Two rope sheaves in a crane's mast head turn on fixed pins. Each pin needs something that stops it from wandering endwise out of its cheeks, and that a fitter can take off at height.

Measured from the pin's axis, on the outer face of the cheek:

- The pin is 50 mm in diameter. A groove runs all round it, 6.2 mm wide and 40 mm across its root, starting level with the cheek's face.
- The cheek is 15 mm thick steel. Its face is free for 70 mm to either side and up to 110 mm above the axis.
- The cheeks hang from the head plate inside the mast, whose walls close them in. The top rail runs 8 mm above the head plate.
- The ropes' slant pushes the pin endwise with up to 0.25 kN.
- The pin need not be kept from turning.
- Dry indoor air, no regular greasing.
- Yearly need: 80.

The groove asks for a flat plate that drops in from above. Laser-cut S355, 6 mm thick, enters the 6.2 mm groove with 0.2 mm to spare. Hot-rolled sheet may be up to about 0.3 mm thicker than its nominal size, so it must measure 6.1 mm or less before it is cut.

The lower edge is straight and lies 20.2 mm above the axis. It clears the groove's root by 0.2 mm and reaches 4.8 mm into the pin, over a chord of about 29 mm. Against 0.25 kN that is ample. A straight edge also needs no fitting to the pin, which may turn freely.

The plate is 80 mm wide and ends 58 mm above the axis. Two 9 mm holes, 24 mm either side and 42 mm up, take M8 screws into threads in the cheek. They clear the 50 mm pin, so the plate can be lifted off and the pin drawn past the screw holes. Neither can be reached inside the mast, though. The carriage must first be set down on its buffer and the ropes slackened. The mast must also be tied to the racks on both sides below its head, as only the head's rollers in the top rail keep it from falling over sideways. Then the top rail above is taken away and the head lifted out of the mast. Zinc plating is enough indoors.

The part in FreeCAD (millimetres):

```python
"""Keeper plate."""

import FreeCAD as App
import Part
from FreeCAD import Vector

SIDES = (-1, 1)  # left and right of the pin
CLEAR = {6: 6.6, 8: 9, 10: 11, 12: 13.5, 14: 15.5, 16: 17.5, 20: 22, 24: 25}  # ISO 273 clearance holes
KEEPER_T, KEEPER_SEAT, KEEPER_SCREWS = 6, 20, [(s * 24, 42) for s in SIDES]


def make_keeper_plate():
    y0 = KEEPER_SEAT + 0.2
    keeper = Part.makeBox(80, 58 - y0, KEEPER_T, Vector(-40, y0, 0))
    corners = [e for e in keeper.Edges if e.BoundBox.ZLength > KEEPER_T / 2]
    keeper = keeper.makeFillet(4, corners)
    for x, y in KEEPER_SCREWS:
        keeper = keeper.cut(Part.makeCylinder(CLEAR[8] / 2, KEEPER_T + 2, Vector(x, y, -1)))
    return keeper


result = make_keeper_plate()
Part.show(result)
```
